One motor of a quadcopter sits at the end of this piece, and the other end is clamped in the body. Distances run outwards from the frame's centre.

- Body: two flat plates, one above and one below, reach out to 79 mm. Their M3 screws pass through at 54.5 and 73.5 mm, 11 mm to either side of the axis.
- An 80 mm square opening in the body has a corner on the axis at 56.6 mm. Keep it free.
- Motor: axis upright at 190 mm, 28 mm body, M3 holes on 16 × 19 or 19 × 25 mm, with a shaft end up to 5 mm thick poking out below.
- Thrust is 12 N upwards, and the motor may lean by 1 degree at most.
- A speed controller of 25 × 13 mm is tied on between body and motor.
- Crashes break these, so they are also sold as spares. Frames alone take 8,000 a year.

Lean decides the thickness. From the body's edge to the motor is 111 mm. With a 20 mm waist and E about 45 GPa, 5 mm carbon-epoxy plate slopes by 12 × 111² / (2 × 45,000 × 208) = 0.45°. A 4 mm plate would reach 0.9°, with almost nothing left for the give of the body.

The outline is routed, so its width can follow the load: 31 mm in the body, 20 mm at the waist, 32 mm at the motor, joined by arcs. At the outer screw holes 24.6 mm of width is left, and the stress is 1,398 / 102.5 = 14 MPa.

The inner end is forked along the opening's corner, so both inner screws keep material round them. With the fork's point on the corner itself, at 56.6 mm, its 2 mm round would stand 0.8 mm into the opening. The point therefore lies at 57.5 mm, where the round clears the corner by 0.1 mm and the opening is free. Four slots, 3.2 mm wide, span hole circles from 15 to 25 mm and take both motor patterns. A 6.5 mm hole clears the shaft. Two pairs of 3 mm holes, 28 mm apart, take the controller's ties.

The model, in FreeCAD:

```python
"""Arm."""

from math import acos, cos, degrees, radians
import FreeCAD as App
import Part
from FreeCAD import Vector

M3_CLEAR = 3.2
WHEELBASE = 380
MOTOR_R = WHEELBASE / 2
ARM_T = 5
ROOT_R, ROOT_W, ROOT_ROUND = 49, 31, 2  # the forked root
WAIST_R, WAIST_W = 140, 20
PAD_R, PAD_W, PAD_ROUND = 188, 32, 22
TIP_R, TIP_W, TIP_NOTCH = 211, 11, 1.6
SHAFT_HOLE = 6.5
MOTOR_PITCH = (15, 25)  # slots take the 16 x 19 and 19 x 25 M3 patterns of 22xx and 28xx motors
TIE_R, TIE_PITCH, TIE_HOLE = (124, 152), 10.5, 3
POST_R, BOLT_R, BOLT_PITCH = 54.5, 73.5, 22
PLATE_W = 134
PLATE_CUT = 22
PLATE_R = (PLATE_W - PLATE_CUT) * cos(radians(45))  # to a cut corner
WINDOW_W = 80
FORK_GAP = 0.1  # from the round at the fork's point to the window's corner
Z = Vector(0, 0, 1)


def pair(r, pitch):
    """Two places across an arm."""
    return [Vector(r, -pitch / 2, 0), Vector(r, pitch / 2, 0)]


def short_arc(center, start, end):
    """The shorter arc about a center."""
    middle = center + (start + end - center * 2).normalize() * (start - center).Length
    return Part.Arc(start, middle, end).toShape()


# The flank is one hollow arc from the waist into the pad's round, then a straight tangent to the tip.
pad = Vector(PAD_R, PAD_W / 2 - PAD_ROUND, 0)
waist, tip = Vector(WAIST_R, WAIST_W / 2, 0), Vector(TIP_R, TIP_W / 2, 0)
run, drop = PAD_R - WAIST_R, waist.y - pad.y
hollow = (run**2 + drop**2 - PAD_ROUND**2) / (2 * (PAD_ROUND - drop))
hollow_center = waist + Vector(0, hollow, 0)
neck = pad + (hollow_center - pad).normalize() * PAD_ROUND
turn = App.Rotation(Z, degrees(acos(PAD_ROUND / (tip - pad).Length)))
cheek = pad + turn.multVec((tip - pad).normalize()) * PAD_ROUND
fork = WINDOW_W * cos(radians(45)) + ROOT_ROUND * (1 / cos(radians(45)) - 1) + FORK_GAP  # follows the window's corner, with its round outside

# From the plate's corner another arc runs level into the waist.
shoulder = Vector(PLATE_R, ROOT_W / 2, 0)
rise = shoulder.y - waist.y
shoulder_center = waist + Vector(0, (shoulder - waist).Length ** 2 / (2 * rise), 0)

flank = Part.makePolygon([
    Vector(fork, 0, 0),
    Vector(ROOT_R, fork - ROOT_R, 0),
    Vector(ROOT_R, ROOT_W / 2, 0),
    shoulder,
]).Edges
flank += [
    short_arc(shoulder_center, shoulder, waist),
    short_arc(hollow_center, waist, neck),
    short_arc(pad, neck, cheek),
    Part.LineSegment(cheek, tip).toShape(),
]
other_flank = [e.mirror(Vector(0, 0, 0), Vector(0, 1, 0)) for e in reversed(flank)]
notch = Part.Arc(tip, Vector(TIP_R - TIP_NOTCH, 0, 0), Vector(TIP_R, -TIP_W / 2, 0)).toShape()
plan = Part.Wire(flank + [notch] + other_flank)
arm = Part.Face(plan).extrude(Vector(0, 0, ARM_T))

# Round the upright edges of the root and the fork
root_edges = [
    e for e in arm.Edges
    if abs(e.CenterOfMass.z - ARM_T / 2) < 0.01 and e.CenterOfMass.x < fork + 1
]
arm = arm.makeFillet(ROOT_ROUND, root_edges)

motor = Vector(MOTOR_R, 0, 0)
holes = [Part.makeCylinder(SHAFT_HOLE / 2, ARM_T, motor)]

r = M3_CLEAR / 2
inner, outer = [MOTOR_R + pitch / 2 for pitch in MOTOR_PITCH]
slot_wire = Part.Wire([
    Part.LineSegment(Vector(inner, -r, 0), Vector(outer, -r, 0)).toShape(),
    Part.Arc(Vector(outer, -r, 0), Vector(outer + r, 0, 0), Vector(outer, r, 0)).toShape(),
    Part.LineSegment(Vector(outer, r, 0), Vector(inner, r, 0)).toShape(),
    Part.Arc(Vector(inner, r, 0), Vector(inner - r, 0, 0), Vector(inner, -r, 0)).toShape(),
])
slot = Part.Face(slot_wire).extrude(Vector(0, 0, ARM_T))
holes += [slot.rotated(motor, Z, angle) for angle in (45, 135, 225, 315)]

for p in pair(POST_R, BOLT_PITCH) + pair(BOLT_R, BOLT_PITCH):
    holes.append(Part.makeCylinder(M3_CLEAR / 2, ARM_T, p))
for p in [p for r in TIE_R for p in pair(r, TIE_PITCH)]:
    holes.append(Part.makeCylinder(TIE_HOLE / 2, ARM_T, p))

result = arm.cut(holes)
Part.show(result)
```
